Each arm of a small quadcopter ends under a motor, and the craft lands and crashes on those ends. This part is the foot and the bumper there. Datum: the floor below the motor axis, x outward along the arm, z up.

- Arm tip: underside at z = 5, top at z = 8. It is 13.6 mm wide from x = -3.6 to 3.4, narrows to 5.2 mm at its end, x = 10.3, and joins a 6.6 mm neck at x = -7.
- Four M2 x 6 screws on a 9 mm circle, at 45 degrees to x, hold the motor from below. Heads are 3.8 mm across and 2 mm high. Spacer tubes 3 mm across and 1 mm long are available.
- The motor must stay tight however worn this part is.
- The motor's bell, 19.2 mm across, turns above z = 11.8.
- Landing load: 100 N upward.
- Needed: 1,200 a year.

A foot that also takes side blows should be soft and tough, so I choose TPU. At 1,200 a year a mould is worthwhile, and the walls get 1 degree of draft.

The upper part is a cup round the arm's tip, with 0.2 to 0.3 mm of play and a lip 0.6 mm above the arm. It reaches x = 12, 2.4 mm beyond the bell. The side toward the neck is open so that the arm can enter.

Below a 1 mm web the foot is a hollow skirt about 1.7 mm thick, which gives on landing and leaves room for the screw heads. Two opposite screws pass 4.2 mm holes and bear on the arm itself. The other two have 3 mm holes for spacer tubes as long as the web is thick, so their heads also clamp on metal while their rims hold the guard. No screw relies on the plastic to stay tight.

The model, in CadQuery:

```python
"""Arm guard. Foot and bumper round the arm's tip; origin on the floor under the motor's axis."""

from math import cos, radians, sin, tan
import cadquery as cq

FOOT_H = 4
ARM_T = 4
ARM_TOP = FOOT_H + ARM_T
TIP_T = 3
MOTOR_PCD = 9
ARM_TIP = [(-7, 3.3, 6), (-3.6, 6.8, 3), (3.4, 6.8, 3), (10.3, 2.6, 1.5)]
SPACER_D = 3


def whole(half):
    """A half outline and its mirror image about the x axis."""
    return half + [(x, -y, r) for x, y, r in reversed(half) if y]


def profile(corners, z=0):
    """The outline at height z of straight lines whose corners (x, y, radius) are rounded."""
    arcs = []
    for before, (x, y, r), after in zip(corners[-1:] + corners[:-1], corners, corners[1:] + corners[:1]):
        corner = cq.Vector(x, y)
        back, on = (cq.Vector(*before[:2]) - corner).normalized(), (cq.Vector(*after[:2]) - corner).normalized()
        half = back.getAngle(on) / 2
        middle = corner + (back + on).normalized() * (r / sin(half) - r)
        arcs.append([(p.x, p.y) for p in (corner + back * (r / tan(half)), middle, corner + on * (r / tan(half)))])
    start, middle, end = arcs[0]
    outline = cq.Workplane("XY", origin=(0, 0, z)).moveTo(*start).threePointArc(middle, end)
    for start, middle, end in arcs[1:]:
        outline = outline.lineTo(*start).threePointArc(middle, end)
    return outline.close()


def polar(radius, angle):
    return radius * cos(radians(angle)), radius * sin(radians(angle))


MOTOR_HOLES = [polar(MOTOR_PCD / 2, a) for a in (45, 135, 225, 315)]
GUARD_HALF, GUARD_LIP = [(12.1, 3.5, 2.5), (4, 8.5, 4), (-3.6, 8.5, 3), (-7, 4.5, 2)], 0.6
GUARD_HOLLOW = [(10.4, 2.6, 1), (3.6, 6.8, 2.5), (-2.8, 6.8, 1.5), (-5.4, 4, 1)]  # the foot is a skirt round the screws' heads
GUARD_CHAMFER, GUARD_DRAFT, HEAD_ROOM = 0.6, 1, 4.2
GUARD_FLOOR, GUARD_WEB = ARM_TOP - TIP_T, 1
GUARD_SEAT = GUARD_FLOOR - GUARD_WEB
SOLID_HOLES, GUARD_HOLES = MOTOR_HOLES[::2], MOTOR_HOLES[1::2]

guard = (
    profile(whole(GUARD_HALF), GUARD_CHAMFER)
    .extrude(ARM_TOP + GUARD_LIP - GUARD_CHAMFER, taper=GUARD_DRAFT)
    .faces(">Z")
    .edges()
    .fillet(0.4)
)
chamfered = (
    profile(whole(GUARD_HALF))
    .extrude(GUARD_CHAMFER, taper=45)
    .mirror("XY")
    .translate((0, 0, GUARD_CHAMFER))
)
guard = guard.union(chamfered)

pocket = cq.Solid.makeLoft(
    [
        profile(whole(ARM_TIP[::-1]), z).offset2D(play).val()
        for z, play in ((GUARD_FLOOR, 0.2), (ARM_TOP + GUARD_LIP, 0.3))
    ],
    True,
)
opening = (
    cq.Workplane("XZ")
    .polyline([(-12, GUARD_FLOOR), (-2, GUARD_FLOOR), (-1.5, ARM_TOP + 1), (-12, ARM_TOP + 1)])
    .close()
    .extrude(10, both=True)
)
hollow = profile(whole(GUARD_HOLLOW)).extrude(GUARD_SEAT, taper=GUARD_DRAFT)
guard = guard.cut(cq.Workplane(obj=pocket)).cut(opening).cut(hollow)

for holes, d in ((GUARD_HOLES, SPACER_D), (SOLID_HOLES, HEAD_ROOM)):
    guard = guard.cut(cq.Workplane("XY").pushPoints(holes).circle(d / 2).extrude(GUARD_FLOOR))

result = guard
```
